A cart charges through two bare strips on its side, against which a charger's sprung shoes press and rub at every stop; each strip carries 8 A. It lies in a pocket of an insulating block, 70.4 × 19.4 mm with 3.5 mm corner radii and 10 mm deep, and its face must stay below the block's so that a flat object can't easily bridge the pair. From behind, two M4 screws 40 mm apart reach 4 mm past the pocket's floor. A third, at the middle, holds the lead's ring lug on the bare metal through a window and also reaches 4 mm in. Make 200 a year.

The lug and the shoe both touch bare metal, so I choose copper for its low contact resistance. At 8 A the section itself hardly matters.

The strip is 70 × 19 mm, which leaves 0.2 mm all round in the pocket, with the same 3.5 mm corners. Its 9 mm thickness puts the contact face 1 mm below the block's.

Three M4 threads enter from the back, at the middle and 20 mm to each side. They are blind, so the shoe rubs on an unbroken face. Each is 5.2 mm deep for 4 mm of screw. The drill's point ends about 1.7 mm under the contact face, and that is the wear allowance.

Strips are milled from flat bar in a vise, with the contact face cut in a second set-up.

The model, in CadQuery:

```python
"""Contact strip."""

import math
import cadquery as cq

STRIP_L = 70
STRIP_W = 19
STRIP_T = 9
STRIP_R = 3.5
STRIP_SCREWS = 40
STRIP_THREAD = 5.2


def tapped(body, d, depth, places):
    """Blind threads, with the tap drill's hole and point under them."""
    pitch = {4: 0.7, 5: 0.8, 6: 1, 8: 1.25}[d]
    core, deep = round(d - pitch + 0.01, 1) / 2, depth + 1.5 * pitch + 0.1
    tool = (
        cq.Workplane("XZ")
        .polyline([
            (0, 0),
            (0, -deep - core * math.tan(math.radians(31))),
            (core, -deep),
            (core, -depth),
            (d / 2, -depth),
            (d / 2, 0),
        ])
        .close()
        .revolve(360, (0, 0, 0), (0, 1, 0))
    )
    for x, y in places:
        body = body.cut(tool.translate((x, y, 0)))
    return body


STRIP_HOLES = [(-STRIP_SCREWS / 2, 0), (STRIP_SCREWS / 2, 0), (0, 0)]

p = (
    cq.Workplane("XY")
    .rect(STRIP_L, STRIP_W)
    .extrude(-STRIP_T)
    .edges("|Z")
    .fillet(STRIP_R)
)

result = tapped(p, 4, STRIP_THREAD, STRIP_HOLES)
```
